Where two tendons leave a motor's drum, their sheaths end, and something must take the sheaths' thrust. That is this part's job, on the face of an upright 10 mm aluminium plate. From the motor's axis, one tendon runs sideways 12 mm above it and 8.5 mm off the plate, the other 12 mm below it and 12.5 mm off. Each sheath ends in an M6 barrel adjuster with 17 mm of thread, entered from the side away from the motor. The motor's stand begins 16.5 mm from the axis and the plate ends at 40 mm; its top edge is 24 mm above the axis. Only one tendon pulls at a time; its sheath then pushes toward the motor with up to 934 N. The plate can be drilled and tapped. Two a year are needed, for dry rooms.

A small block milled from 6061 does it: 12 mm along the tendons, 46 mm high and 18 mm deep off the plate. It stands 22 to 34 mm from the motor's axis, clear of stand and plate edge. Two M6 threads cross it on the tendons' lines, with twice their diameter in length.

One sheath pushes off centre, so the fixing must resist three things. A 4 mm dowel in the middle takes the thrust itself: 934 N is 74 MPa in shear. The block would also turn about the dowel with 934 N x 12 mm = 11.2 N m. Two M4 screws, 38 mm apart and outside the adjusters, meet that with 295 N each.

Last, the push lies up to 12.5 mm off the plate and tips the block over its 12 mm foot. With 6 mm from screw to edge, that is 1.9 kN on the two screws. The one nearer the sheath takes about 1.6 kN, still inside an M4's preload.

The part in CadQuery (millimetres):

```python
"""Sheath stop. The dowel takes the sheaths' thrust; the screws stand outside the adjusters, so that one sheath alone can't turn the block.

The motor's axis runs along y at x = 40, z = 132. The plate's face is at y = 218, and the block stands off it toward -y."""

from math import radians, tan
import cadquery as cq

CLEARANCE = {2.5: 2.9, 3: 3.4, 4: 4.5, 5: 5.5, 6: 6.6, 8: 9, 10: 11}
DRILL_POINT = tan(radians(20)) / 2  # height of a 140 degree point, a mm of diameter
PLATE_T = 12
FRAME_Y = (206, 480)
BRAID = 2
CAPSTAN_D = 22
J4_MOTOR = (40, 132)
ADJUSTER_M = 6
SHEATH_STOP_X, SHEATH_STOP_H, SHEATH_STOP_L, SHEATH_STOP_BOLTS, SHEATH_AT = (6, 18), 18, 46, 19, (8.5, 12.5)

BOTH = (-1, 1)
SENSES = (1, -1)  # the tendon nearer the plate runs above the motor's axis, the other below it
SHEATH_STOP_SCREWS = [(0, s * SHEATH_STOP_BOLTS) for s in BOTH]
SHEATH_STOP_SCREW_D = 4
SHEATH_STOP_DOWEL_D, SHEATH_STOP_DOWEL_L = 4, 10
MOTOR_ADJUSTERS = [(FRAME_Y[0] + PLATE_T - h, J4_MOTOR[1] + s * (CAPSTAN_D + BRAID) / 2) for s, h in zip(SENSES, SHEATH_AT)]

width = SHEATH_STOP_X[1] - SHEATH_STOP_X[0]
middle = (sum(SHEATH_STOP_X) / 2, FRAME_Y[0] + PLATE_T, J4_MOTOR[1])

stop = cq.Workplane("XZ", origin=middle).rect(width, SHEATH_STOP_L).extrude(SHEATH_STOP_H)

adjusters = (
    cq.Workplane("YZ", origin=(SHEATH_STOP_X[0], 0, 0))
    .pushPoints(MOTOR_ADJUSTERS)
    .circle(ADJUSTER_M / 2)
    .extrude(width)
)

# Clearance holes
screws = (
    cq.Workplane("XZ", origin=middle)
    .pushPoints(SHEATH_STOP_SCREWS)
    .circle(CLEARANCE[SHEATH_STOP_SCREW_D] / 2)
    .extrude(SHEATH_STOP_H)
)

# Dowel hole
depth = SHEATH_STOP_DOWEL_L / 2 + 1
dowel = (
    cq.Workplane("XY", origin=middle)
    .polyline([
        (0, 0),
        (SHEATH_STOP_DOWEL_D / 2, 0),
        (SHEATH_STOP_DOWEL_D / 2, -depth),
        (0, -depth - SHEATH_STOP_DOWEL_D * DRILL_POINT),
    ])
    .close()
    .revolve(360, (0, 0, 0), (0, 1, 0))
)

result = stop.cut(adjusters).cut(screws).cut(dowel)
```
